- Four link ends swing on the camera block of a sewer crawler; each needs a journal that an M6 screw can clamp tight while the link stays free.
- Datum: the flat face of the block's boss, 16 mm in diameter, aluminium, tapped M6.
- Two of the links are 4 mm plates that run from 0.2 to 4.2 mm off that face.
- The other two run from 5.2 to 9.2 mm off it, to pass outside the first pair.
- With the lift folded, the edge of each inner link passes 7.9 mm from the axis of the outer link's pivot.
- All four have a polymer bush of 9 mm bore and 4 mm length.
- Load about 200 N across the journal; slow swings of 84°.
- Wet, gritty, and washed down daily.
- 600 pivots a year.

Two link planes suggest two parts, but one shouldered sleeve serves both if it can be turned round. Its journal is 8.95 mm in diameter and 4.4 mm long: the 4 mm link plus 0.2 mm of play on each side. Its head is 14 mm across and 5 mm thick.

For the near links the journal stands on the boss and the head keeps the link on. For the far ones the head goes against the boss and sets the link 5 mm further out, and a washer under the screw keeps it on. There the head, 7 mm in radius, clears the near link's edge by 0.9 mm.

Either way the screw clamps the sleeve's full 9.4 mm, metal to metal, so tightening it can't pinch the link. The bore is 6.2 mm. The fillet under an M6 screw's head, up to 6.8 mm across, would ride on a sharp edge there, so a 0.4 mm chamfer opens the bore to 7 mm at the head's face and the screw seats flat. Pressure on the bush is 200 / (9 x 4) = 5.6 MPa.

The sleeve is turned from 303 bar in one chucking, which keeps journal and bore concentric; only the head's face, with the chamfer of its bore, is left for a second cut.

The model, in build123d:

```python
"""Pivot sleeve."""

from build123d import *

RUN = 0.05
LINK_T = 4
LINK_PLAY = 0.2
SLEEVE_D = 9
SLEEVE_HEAD = 5
SLEEVE_L = SLEEVE_HEAD + LINK_T + 2 * LINK_PLAY


def round_body(*points):
    """A solid of revolution about z through (diameter, z); a third number chamfers that corner."""
    corners = [Vector(p[0] / 2, 0, p[1]) for p in points]
    path = []
    for k, (p, corner) in enumerate(zip(points, corners)):
        near = (corners[k - 1], corners[(k + 1) % len(corners)])
        path += [corner + (n - corner).normalized() * p[2] for n in near] if len(p) > 2 else [corner]
    return Solid.revolve(Face(Wire.make_polygon(path)), 360, Axis.Z)


def turned(*points, at=(Location(),), mode=Mode.ADD):
    with Locations(*at):
        add(round_body(*points), mode=mode)


with BuildPart() as p:
    turned((6.2, 0), (SLEEVE_D - RUN, 0, 0.3), (SLEEVE_D - RUN, SLEEVE_L - SLEEVE_HEAD), (14, SLEEVE_L - SLEEVE_HEAD), (14, SLEEVE_L, 0.5), (6.2, SLEEVE_L, 0.4))  # the bore's chamfer clears the fillet under the screw's head

result = p.part
```
